In the loader of a chip handler, packages slide down a track in a close column. This part comes up through the floor and clamps one package against the roof, so that the column behind it waits.

Heights are from the track's floor. The roof is at 4.7 mm. A clamped package's underside is at most 1 mm up, with a clear square of 12 mm between its leads. The pad's axis stands 2.6 mm down the track from the package's middle, and 2.9 mm with the longest packages. The pad must reach every package with at least 0.5 mm of travel in hand, and sink fully below the floor when withdrawn.

A solenoid plunger moves it by 4 mm, with up to 3 N. At rest the plunger's shoulder is 5.7 mm below the floor; above it stands an M3 stud 4.5 mm long. The last 6 mm below the floor are a bore of 6.3 mm in anodised aluminium.

It works near room temperature, about once for every two parts. Four a machine, 240 a year.

The length follows from the heights. The shoulder rests 5.7 mm below the floor and packages sit up to 1 mm above it, so 7.3 mm brings the tip to 1.6 mm. That leaves 0.6 mm of travel to press with. Withdrawn by 4 mm, the tip lies 2.4 mm under the floor, clear of the leads.

A diameter of 6 mm runs in the 6.3 mm bore with 0.15 mm a side. With the longest packages it would not stay inside the 12 mm square between the leads: 2.9 mm off the middle, 3 mm of radius and 0.15 mm of play make 6.05 mm, and only 6 mm is clear. So the top 2 mm is turned down to 5.5 mm, which leaves 0.2 mm. The step stays at least 0.4 mm under the floor, and with the pad withdrawn 1.6 mm of the full diameter is still in the bore.

Free-cutting brass slides well on anodised aluminium without oil, and turns quickly from bar. The M3 thread goes right through, so the tap has no blind bottom; the 4.5 mm stud ends inside.

A 0.4 mm chamfer at the tip keeps it from catching a package's edge. What is left is a ring of 4.7 mm outside and 3 mm inside, 10 mm². At 3 N it presses with 0.3 MPa, harmless to a moulded body.

The part in FreeCAD (millimetres):

```python
"""Hold pad. z = 0 lies on the plunger's shoulder, at rest 5.7 below the track's floor; z points up to the package."""

import FreeCAD as App
import Part
from FreeCAD import Vector

PAD_D = 6
PAD_L = 7.3
TOP_D, TOP_L = 5.5, 2  # turned down to pass between the leads of the longest packages

pad = Part.makeCylinder(PAD_D / 2, PAD_L - TOP_L)
top = Part.makeCylinder(TOP_D / 2, TOP_L - 0.4, Vector(0, 0, PAD_L - TOP_L))
tip = Part.makeCone(TOP_D / 2, TOP_D / 2 - 0.4, 0.4, Vector(0, 0, PAD_L - 0.4))
bore = Part.makeCylinder(1.5, PAD_L + 2, Vector(0, 0, -1))
pad = pad.multiFuse([top, tip]).cut(bore).removeSplitter()

result = pad
Part.show(result)
```
